An upright flywheel rotor needs a body that holds its lower magnetic bearing, position sensors and touchdown ball bearings in line. Heights count downward from the magnetic bearing's middle.

- Housing: 290 mm pilot, seat facing down at 94 mm, eight M8 threads on 270 mm; 248 mm bore above. A baseplate closes it at 116 mm.
- Magnetic bearing: 223.95 mm across, underside at 44.5 mm, eight M6 tie bolts on 209 mm. Gap to the rotor 0.5 mm; its magnets resist removal.
- Sensors: 100 mm across, down to 62.5 mm.
- Touchdown bearings: 58 mm over their spring sleeve, from 68.5 to 95.5 mm with shims. Clearance to the shaft 0.25 mm. A 96 mm cap below, with four M5 screws on 82 mm, bears the resting rotor: 1,150 N.
- Coil and probe leads leave separately, at 54 mm, 45 degrees apart. The cap holds an axial probe, whose lead comes up through the body to join those of the other probes.
- Vacuum.
- 300 a year.

With 0.25 mm of touchdown clearance inside a 0.5 mm magnetic gap, the seats have to share one axis. One turned body carries them all. Pilot and touchdown seat are cut in one setting, and the 224 mm magnetic seat with that pilot held in bored jaws.

It is 6061 aluminium. Steel would lead the magnets' flux past the poles to shaft and ball bearings.

The 240 mm body clears the housing's bore by 4 mm. Its 18 mm flange takes eight M8 screws with sunk heads; unsunk they would reach 120 mm and hit the baseplate. Two M8 jacking threads ease the body out against the magnets.

A 130 mm chamber gives sensors and leads room, and two 14 mm holes lead the wires out separately. Below, the cap sits in a 180 mm recess.

The resting rotor bears on the cap, so each M5 screw carries 1,150 / 4 = 290 N, in a thread 12 mm deep.

The model, in CadQuery:

```python
"""Lower carrier. z counts downward from the magnetic bearing's middle, so the model stands on its head: its top is the carrier's underside."""

import math
import cadquery as cq

PITCH = {3: 0.5, 4: 0.7, 5: 0.8, 6: 1, 8: 1.25, 10: 1.5, 12: 1.75, 16: 2, 20: 2.5}
CLEAR = {3: 3.4, 4: 4.5, 5: 5.5, 6: 6.6, 8: 9, 10: 11, 12: 13.5, 16: 17.5}
COUNTERBORE = {6: 11, 8: 14, 12: 20}
WAIST_D = 320
CARRIER_D, CARRIER_BODY, CARRIER_T, CARRIER_BOLTS, CARRIER_JACKS = 290, 240, 18, (270, 8), (270, 2, 22.5)
LOWER_SEAT = 22
LOWER_PLUG = (WAIST_D / 2 - 2, 62)
SLIP = 0.05
LOWER_BEARING = 116
GAP = 0.5
TARGET_L = 36
THRUST_T = 12
THRUST = TARGET_L / 2 + THRUST_T
POLE_D = 224
POLE_OUT = THRUST + GAP + 14
CAP_THREAD = 12
TIE_BOLTS = (209, 8, 22.5)
TIE_HEAD = 76
CAP_SCREWS = (82, 4, 45)
COIL_HOLE, PROBE_HOLE, LEAD_D, LEAD_EXIT = (114, 1, 135), (114, 1, 225), 10, 14  # switched coil currents and probe signals share no hole and no plug
PROBE_WAY = 180
LOWER_COIL_WAY = COIL_HOLE[2]
BALL_D = 55
BALL_W = 13
BALL_Z = 69
DAMPER_D = 58
BALL_END = BALL_Z + 2 * BALL_W
BALL_LIP = 49
SHIM = (BALL_D, 45, 0.5)
SENSOR_ROOM = 130
CAP_SEAT = BALL_END + SHIM[2]


def circle(d, n, start=0):
    turns = [math.radians(start + k * 360 / n) for k in range(n)]
    return [(d / 2 * math.cos(t), d / 2 * math.sin(t)) for t in turns]


def core_size(d):
    return round(d - PITCH[d] + 0.01, 1)


def recess(d, mouth, floor, corner=0.4):
    """A bored seat with a lead-in at its mouth."""
    r = d / 2
    inward = math.copysign(1, floor - mouth)
    return (
        cq.Workplane("XZ")
        .moveTo(0, mouth)
        .lineTo(r + 0.5, mouth)
        .lineTo(r, mouth + inward)
        .lineTo(r, floor - inward * corner)
        .tangentArcPoint((r - corner, floor), relative=False)
        .lineTo(0, floor)
        .close()
        .revolve(360, (0, 0, 0), (0, 1, 0))
    )


seat = LOWER_BEARING - LOWER_SEAT
top = seat + CARRIER_T

flange = (
    cq.Workplane("XY", origin=(0, 0, seat))
    .circle((CARRIER_D - SLIP) / 2)
    .extrude(CARRIER_T)
    .edges("%CIRCLE")
    .chamfer(0.5)
    .faces(">Z")
    .workplane()
    .pushPoints(circle(*CARRIER_BOLTS))
    .cboreHole(CLEAR[8], COUNTERBORE[8], CARRIER_T / 2)
    .faces(">Z")
    .workplane()
    .pushPoints(circle(*CARRIER_JACKS))
    .hole(8)  # jacking screws ease it against the magnets' pull
)

# Seats of the magnetic bearing, the sensors and the touchdown pair, bored in line.
carrier = (
    cq.Workplane("XY")
    .circle(CARRIER_BODY / 2)
    .extrude(top)
    .union(flange)
    .cut(recess(POLE_D, 0, POLE_OUT))
    .cut(recess(SENSOR_ROOM, POLE_OUT, BALL_Z - 5, 1.5))
    .cut(cq.Workplane("XY").circle(BALL_LIP / 2).extrude(BALL_Z))
    .cut(recess(DAMPER_D, CAP_SEAT, BALL_Z - SHIM[2]))
    .cut(recess(180, top, CAP_SEAT, 1.5))
)

carrier = (
    carrier.faces(">Z")
    .workplane(origin=(0, 0, top))
    .pushPoints(circle(*TIE_BOLTS))
    .cboreHole(CLEAR[6], COUNTERBORE[6], top - TIE_HEAD)
    .faces(">Z")
    .workplane(origin=(0, 0, top))
    .pushPoints(circle(*PROBE_HOLE))
    .hole(LEAD_D)  # the axial probe's lead; it also vents the room below
)

# Blind tapped holes; the core is drilled two pitches further.
for d, depth in ((5, CAP_THREAD), (core_size(5), CAP_THREAD + 2 * PITCH[5])):
    carrier = carrier.cut(
        cq.Workplane("XY", origin=(0, 0, CAP_SEAT))
        .pushPoints(circle(*CAP_SCREWS))
        .circle(d / 2)
        .extrude(-depth)
    )

lead_exit = (
    cq.Workplane("YZ", origin=(COIL_HOLE[0] / 2, 0, LOWER_BEARING - LOWER_PLUG[1]))
    .circle(LEAD_EXIT / 2)
    .extrude(CARRIER_BODY / 2)
)
for way in (PROBE_WAY, LOWER_COIL_WAY):
    carrier = carrier.cut(lead_exit.rotate((0, 0, 0), (0, 0, 1), way))

result = carrier
```
